The part is the outer arm of a palletizing robot that carries 250 kg. 600 a year; every kilogram here loads the drives below.

Measured from the elbow axis and the arm's middle plane:
- Elbow: a stub shaft enters from each side, on a 70 mm seat. A fork stands round it, 232 mm wide inside.
- Wrist: 1,350 mm forward, two like shafts, in a fork 188 mm wide inside.
- Drive rod: pivots 500 mm behind the elbow on a stepped pin: 40 mm in the rod and the near ear (-y), 50 mm in the far ear, where four M6 screws hold its 80 mm flange. The rod's eye is 72 mm wide, and it pulls with about 20 kN at full reach, more in motion.
- Load at the wrist: 315 kg, also swung sideways.
- A spring on one elbow shaft brings about 2.9 kN m across the arm.
- Stops: when the arms stretch, two polyurethane blocks on the lower arm meet the tail's flat underside, 250 mm behind the elbow, 72 mm to each side and 7 mm above the axis.
- A 19 mm cable bundle crosses both pivots on their axes and runs inside the arm. It must be clipped there by hand after assembly. Each of the two clips sits on a block, held from outside by two M8 screws 60 mm apart.
- Dust and hose water.

A closed box resists bending and the twist of side swings, and it hides the cables. I sand-cast it in A356 round one long core, with a short one for the gap in the tail. Floor and roof are about 12 mm thick, and the box grows to about 270 mm deep over the elbow, where bending is greatest.

The elbow faces stand 110 mm from the middle plane and the wrist faces 88 mm, so both clear their forks by 6 mm. Elbow and wrist are bored from each side. The cable way through the elbow is 50 mm wide, and the hub stays whole before and behind it to carry the spring's cross moment.

At the nose the cable slot ends in a 25 mm radius and the window above it in 40 mm, since side swings and payload work these places to and fro. That window and a 140 × 100 mm hole underneath let a hand reach the clips. The tail is a fork, so the rod pulls in the middle plane.

The hollow behind the elbow's hub is shut below by a 13 mm floor: without a drain it would hold about 2.4 litres of hose water with the arm level. A 10 mm hole through that floor, 130 mm behind the elbow in the middle plane, lets the water out.

The part in build123d (millimetres):

```python
"""Upper arm."""

import math
from collections import namedtuple
from functools import cache
from types import SimpleNamespace
from build123d import *

NEAR = (0, -1, 0)
FAR = (0, 1, 0)
DOWN = (0, 0, -1)
BACK = (1, 0, 0)
PITCH = {4: 0.7, 5: 0.8, 6: 1, 8: 1.25, 10: 1.5, 12: 1.75, 16: 2, 20: 2.5, 24: 3}  # ISO 261, coarse
CLEAR = {4: 4.5, 5: 5.5, 6: 6.6, 8: 9, 10: 11, 12: 13.5, 16: 17.5}  # ISO 273, medium
Eye = namedtuple("Eye", "x y r")
Cut = namedtuple("Cut", "kind at way size depth raw pitch", defaults=(0, 0))


class Sizes(SimpleNamespace):
    """The named sizes of one unit."""


def polar(r, degrees, about=(0, 0)):
    return about[0] + r * math.cos(math.radians(degrees)), about[1] + r * math.sin(math.radians(degrees))


def circle_of(r, count, first=0, about=(0, 0)):
    return [polar(r, first + 360 * k / count, about) for k in range(count)]


def moved(point, by):
    return point[0] + by[0], point[1] + by[1]


def at_y(point, y):
    return point[0], y, point[1]


UPPER_ARM = 1350
CRANK = 500
DRAFT, STOCK, LEAD_IN = 1, 3, 1
GROOVE = (2.8, 1.5)
SMALL_SEAL = (50, 68, 8)
BALL_JOINT = (40, 68, 40)
ARM_SEAT = 70
SHAFT_LOCK = Sizes(at=44, neck=62, width=11, screw=10, length=20)  # a set screw in a groove keeps each stub shaft in its seat
FORK_FLANGE = Sizes(d=80, thick=10, grip=3.5, screws=circle_of(32.5, 4, 45))  # it seats on the far ear, so that its screws load that ear alone
FORK_PAD, FORK_TIP = 30, 30  # radius of the milled pad on the near ear, and how far the shaft reaches into that ear
LID_SINK = 11.2
HAND_HOLE = (140, 100, 30)
UPPER_HAND_HOLE = -680
FORK_GAP = 38
FORK_Y = 92
NOSE_R, NOSE_Y, SADDLE_R, SADDLE_Y, CABLE_SLOT, TAIL_Z, NOSE_WINDOW, NOSE_SLOT_END = 68, 88, 82, 110, 25, 7, -1238, -1260
NOSE_WINDOW_PLAN = [(NOSE_WINDOW - 31, -42, 12), (NOSE_WINDOW + 38, -42, 40)]  # near half; it ends round in the roof, which the payload bends to and fro
UPPER_SIDE = [Eye(-UPPER_ARM, 0, NOSE_R), (-1220, -60, 500), (-720, 25, 6000), (-330, 72, 1500), (300, 75), (345, 160), (132, 362, 125), (-300, 315, 3000), (-800, 218, 4000), (-1200, 115, 1500)]
UPPER_SADDLE = [(-292, 106, 14), (-272, 68, 14), (-92, 52, 70), Eye(0, 0, SADDLE_R), (100, TAIL_Z, 35), (420, TAIL_Z, 45), Eye(CRANK, 0, 62), (430, 116, 300), (325, 168, 12)]
UPPER_HOLLOW = [(-1272, -48, 10), (-720, 37, 4000), (-330, 84, 1000), (265, 88, 20), (290, 192, 30), (127, 348, 110), (-300, 303, 2500), (-800, 206, 3000), (-1272, 78, 10)]
SADDLE_HOLLOW = [(-235, 80, 5), (-82, 63, 30), (-62, 20, 5), (284, 20, 5), (418, 99, 6), (320, 152, 8), (-235, 98, 5)]
ELBOW_WAY = [(-130, -130), (130, -130), (130, -20), (62, 5, 40), (40, 50, 40), (28, 130), (-110, 130), (-110, 88), (-44, 48, 45), (-44, -8, 25), (-130, -10)]
UPPER_HOLLOW_WIDTH = [(-1300, -62), (-1050, -62), (-850, -72), (-600, -72), (-350, -78), (300, -78)]
FLANK_R, FLANK_Y, FLANK_RISE, FLANK_TAPER = 1800, 103, 10.5, 0.9  # the crowned sides
UPPER_PANELS = [((-201, 205), (0, 229), 46), ((-634, 142), (-435, 174), 40)]
UPPER_PADS = [(-357, 178), (-1133, 43)]
UPPER_CLAMPS = [(-1196, 30, -62), (-706, 126, -72)]  # place, and the inner wall there
UPPER_BOSSES = [(121, 119), (320, 133)]
TAIL_FORK = [(300, -110), (620, -110), (620, 82), (440, 82, 40), (300, 10)]
CLAMP = Sizes(length=80, height=35, thick=20, screws=60, clip=19)
SIDE, PLAN, FRONT = Plane.XZ, Plane.XY, Plane.YZ


def facing(at, way, turn=0):
    """A place whose z points along way; its x is the product's x, or its y if way lies along x."""
    return Plane(at, x_dir=(0, 1, 0) if abs(way[0]) > 0.99 else Vector(BACK) - Vector(way) * way[0], z_dir=way).location * Rot(0, 0, turn)


def outline(corners):
    """The face inside a list of corners and eyes."""
    centres, wraps = [Vector(c[0], c[1]) for c in corners], [c.r if isinstance(c, Eye) else 0 for c in corners]
    sides = []
    for k in range(len(corners)):
        following = (k + 1) % len(corners)
        span = centres[following] - centres[k]
        out = span.normalized().rotate(Axis.Z, -math.degrees(math.acos((wraps[k] - wraps[following]) / span.length)))
        sides.append((centres[k] + out * wraps[k], centres[following] + out * wraps[following]))
    turns = []
    for k, corner in enumerate(corners):
        before, after = ((b - a).normalized() for a, b in (sides[k - 1], sides[k]))
        outward = (before - after).normalized() if (before - after).length > 1e-9 else before
        if isinstance(corner, Eye):
            turns.append([sides[k - 1][1], centres[k] + outward * corner.r, sides[k][0]])
        elif len(corner) == 3:
            half = math.radians(before.get_angle(after)) / 2
            leg = corner[2] * math.tan(half)
            turns.append([centres[k] - before * leg, centres[k] - outward * corner[2] * (1 / math.cos(half) - 1), centres[k] + after * leg])
        else:
            turns.append([centres[k]])
    with BuildSketch() as sketch:
        with BuildLine():
            for k, turn in enumerate(turns):
                Line(turns[k - 1][-1], turn[0])
                if len(turn) == 3:
                    ThreePointArc(*turn)
        make_face()
    face = sketch.face()
    return face if face.normal_at().Z > 0 else -face


def both_halves(half):
    """A plan that is given for its near half, from front to back."""
    return [*half, *[(c[0], -c[1], *c[2:]) for c in reversed(half) if c[1]]]


def oblong(length, width, r, about=(0, 0)):
    return [(about[0] + u * length / 2, about[1] + v * width / 2, *([r] if r else [])) for u, v in ((-1, -1), (1, -1), (1, 1), (-1, 1))]


def prism(corners, start, end, view=SIDE, draft=0, edge=0):
    """An outline drawn out from start to end along the view's axis, narrowing by draft, with its far edge rounded."""
    axis = Vector(*(abs(v) for v in view.z_dir))
    with BuildPart() as solid:
        extrude(outline(corners), abs(end - start), taper=draft)
        if edge:
            fillet(solid.faces().sort_by(Axis.Z)[-1].edges(), edge)
    shape = solid.part if (end - start) * axis.dot(view.z_dir) > 0 else solid.part.mirror(Plane.XY)
    return Pos(axis * start) * view.location * shape


def drum(centre, r, start, end, view=SIDE, draft=0):
    """A round boss from start to end along the view's axis."""
    axis = Vector(*(abs(v) for v in view.z_dir))
    with BuildPart() as solid:
        with BuildSketch():
            Circle(r)
        extrude(amount=abs(end - start), taper=draft)
    return facing(view.from_local_coords(tuple(centre[:2])) + axis * start, tuple(axis * math.copysign(1, end - start))) * solid.part


def turned(profile):
    """A profile of (radius, z) turned about z."""
    with BuildPart() as solid:
        revolve(Plane.XZ * outline(profile), Axis.Z)
    return solid.part


def ring(bore, outside, start, end):
    return turned([(bore / 2, start), (outside / 2, start), (outside / 2, end), (bore / 2, end)])


def drill_point(d):
    return d / 2 / math.tan(math.radians(59))


@cache
def cut_shape(kind, size, depth, raw, pitch):
    if kind == "flat":
        return prism(oblong(*size), 0, -depth, PLAN)
    r = size / 2
    if kind == "spigot":
        return turned([(r, -depth), (raw / 2, -depth), (raw / 2, 0), (r - LEAD_IN, 0), (r, -LEAD_IN)])
    if kind == "groove":
        return ring(size - GROOVE[0], size + GROOVE[0], -depth, 0)
    if kind == "countersunk":
        return turned([(0, 0), (0, -depth), (r, -depth), (r, r - LID_SINK / 2), (LID_SINK / 2, 0)])
    if kind == "thread":
        pitch = pitch or PITCH[size]
        core, drilled = r - pitch / 2, depth + 3 * pitch
        return turned([(0, 0), (0, -drilled - drill_point(2 * core)), (core, -drilled), (core, -depth), (r, -depth), (r, 0)])
    floor = -depth - (drill_point(size) if kind in ("hole", "reamed") else 0)
    mouth = [(r, -LEAD_IN), (r + LEAD_IN, 0)] if kind in ("seat", "reamed") else [(r, 0)]
    return turned([(0, 0), (0, floor), (r, -depth), *mouth])


def machine(cuts):
    """Takes the machined features out of the part that is being built."""
    for kinds in (("face", "flat"), ("seat", "recess", "spigot"), ("hole", "reamed", "thread", "countersunk", "groove")):
        shapes = [facing(c.at, c.way) * cut_shape(c.kind, c.size, c.depth, c.raw * (c.kind == "spigot"), c.pitch) for c in cuts if c.kind in kinds]
        if shapes:
            add(shapes, mode=Mode.SUBTRACT)


def faced(at, way, size, raw=0, stock=STOCK + 1):
    """The cut that leaves a finished face at this place."""
    return Cut("flat" if isinstance(size, tuple) else "face", tuple(Vector(at) + Vector(way) * stock), way, size, stock, raw)


def cored(shape, rooms, cuts):
    with BuildPart() as casting:
        add(shape)
        for room in rooms:
            add(room, mode=Mode.SUBTRACT)
        machine(cuts)
    return casting.part


def rim(part, side):
    """The edges round all the faces that look to this side."""
    flanks = [f for f in part.faces() if side * f.normal_at().Y > 0.5]
    return [e for f in flanks for e in f.edges() if sum(e in g.edges() for g in flanks) == 1]


def fork_room(corners, pin):
    """The gap for the drive rod, with stock on the near ear's pad."""
    return prism(corners, -FORK_GAP - STOCK, FORK_GAP + STOCK) - drum(pin, FORK_PAD, -FORK_GAP - 2 * STOCK, STOCK - FORK_GAP)


def fork_cuts(pin, open_side):
    """For the drive rod's stepped pin: through the far ear and blind in the near one, whose pad is milled from the open side."""
    seat, cutter = FORK_Y - FORK_FLANGE.thick, 22
    return [Cut("flat", (pin[0], cutter / 2 - FORK_GAP, pin[1] + open_side[2] * (FORK_PAD + 1)), open_side, (2 * FORK_PAD + cutter, cutter, 10), 2 * FORK_PAD + 2),
            Cut("recess", at_y(pin, FORK_Y + 8), FAR, FORK_FLANGE.d + 1, FORK_Y + 8 - seat), Cut("seat", at_y(pin, seat), FAR, SMALL_SEAL[0], seat - FORK_GAP),
            Cut("reamed", at_y(pin, -FORK_GAP), FAR, BALL_JOINT[0], FORK_TIP + 3), *[Cut("thread", at_y(moved(p, pin), seat), FAR, 6, 19) for p in FORK_FLANGE.screws]]


def flank(proud=0):
    """All that lies inside the upper arm's crowned far side."""
    along = Pos(0, FLANK_Y, 235) * Rot(0, -FLANK_RISE, 0) * Rot(0, 0, FLANK_TAPER)
    return along * Pos(0, -FLANK_R, 0) * Rot(180, 0, 0) * drum((0, 0), FLANK_R + proud, -1600, 500, FRONT)


def clamp_screws(x, z):
    return [polar(side * CLAMP.screws / 2, 90 + FLANK_RISE, (x, z)) for side in (1, -1)]


def saddle():
    """The far half of the elbow's hub and the tapering tail, with its edge rounded all the way."""
    with BuildPart() as solid:
        add(prism(UPPER_SADDLE, 0, 120, draft=DRAFT) & prism([(-400, -10), (580, -10), (580, FORK_Y - 4), (280, SADDLE_Y, 100), (-400, SADDLE_Y)], -100, 200, PLAN))
        fillet(rim(solid, 1), 8)
    return solid.part


def upper_arm_shape():
    with BuildPart() as arm:
        add(prism(UPPER_SIDE, 0, 130, draft=2) & flank())
        fillet(max(arm.faces(), key=lambda f: f.center().Y).edges(), 22)
        for a, b, r in UPPER_PANELS:
            add(prism([Eye(*a, r + 4), Eye(*b, r + 4)], 110, 80, draft=30) - flank(-5), mode=Mode.SUBTRACT)
        for p in UPPER_PADS:
            add(prism([Eye(*polar(side * 22, 95, p), 19) for side in (1, -1)], 60, 110, draft=2) & flank(2))
        add(prism([polar(29, a + 8, (66, 298)) for a in (25, 155, 205, 335)], 70, 110, draft=2) & flank(2))
        add(saddle())
        add(prism([(340, 100), (446, 100), (440, 155), (340, 153)], 0, 25, draft=2))  # lug on top of the tail
        add(drum((0, 0), 62, 100, SADDLE_Y + STOCK, draft=DRAFT))
        add(drum((-UPPER_ARM, 0), 58, 40, NOSE_Y + STOCK, draft=DRAFT))
        add(prism([Eye(-UPPER_ARM, 0, 48), Eye(-1255, 14, 36)], 40, NOSE_Y + 2, draft=2, edge=3))
        mirror(about=SIDE)
        for x, z, wall in UPPER_CLAMPS:
            add([drum(p, 17, wall - 5, wall - 25 - STOCK, draft=3) for p in clamp_screws(x, z)])
        add([drum(p, 17, -95, -SADDLE_Y - 5, draft=3) for p in UPPER_BOSSES])
    return arm.part


def upper_arm_rooms():
    with BuildPart() as room:
        add(prism(UPPER_HOLLOW, -100, 100) & prism(both_halves(UPPER_HOLLOW_WIDTH), -100, 400, PLAN))
        add(prism(ELBOW_WAY, -CABLE_SLOT, CABLE_SLOT))  # the harness crosses both pivots on their axes
        add(prism(oblong(200, 280, 0, (NOSE_SLOT_END - 100, 10)), -CABLE_SLOT, CABLE_SLOT))
        add(drum((NOSE_SLOT_END, 0), CABLE_SLOT, -130, 0, PLAN))  # the slot ends round in the floor, which the payload twists to and fro
        add([prism(both_halves(NOSE_WINDOW_PLAN), 20, 150, PLAN), prism(oblong(*HAND_HOLE, (UPPER_HAND_HOLE, 0)), -20, 80, PLAN)])
        add(prism(SADDLE_HOLLOW, -86, 86) - drum((0, 0), SADDLE_R, -90, 90))
        add([drum((x, 0), ARM_SEAT / 2 - STOCK, -y - 25, y + 25) for x, y in ((0, SADDLE_Y), (-UPPER_ARM, NOSE_Y))])
    return [room.part, fork_room(TAIL_FORK, (CRANK, 0))]


def upper_arm_cuts():
    cuts = []
    for side, way in ((1, FAR), (-1, NEAR)):
        for x, y in ((0, SADDLE_Y), (-UPPER_ARM, NOSE_Y)):
            cuts += [faced((x, side * y, 0), way, 130, 64), Cut("seat", (x, side * y, 0), way, ARM_SEAT, y - CABLE_SLOT + 1, 64)]
            at, r = (x, side * (y - SHAFT_LOCK.at)), NOSE_R if x else SADDLE_R
            cuts += [Cut("hole", (*at, -r), DOWN, CLEAR[SHAFT_LOCK.screw], r - 55), Cut("thread", (*at, -55), DOWN, SHAFT_LOCK.screw, 24)]
    for x, z, wall in UPPER_CLAMPS:
        for p in clamp_screws(x, z):
            cuts += [faced(at_y(p, wall - 25), NEAR, 38), Cut("hole", at_y(p, wall - 25), NEAR, CLEAR[8], 26)]
    cuts.append(Cut("hole", (130, 0, TAIL_Z - 1), DOWN, 10, 15))  # drains the hollow behind the elbow's hub
    return cuts + [Cut("thread", at_y(p, -SADDLE_Y - 5), NEAR, 12, 20) for p in UPPER_BOSSES] + fork_cuts((CRANK, 0), DOWN)


@cache
def make_upper_arm():
    return cored(upper_arm_shape(), upper_arm_rooms(), upper_arm_cuts())


result = make_upper_arm()
```
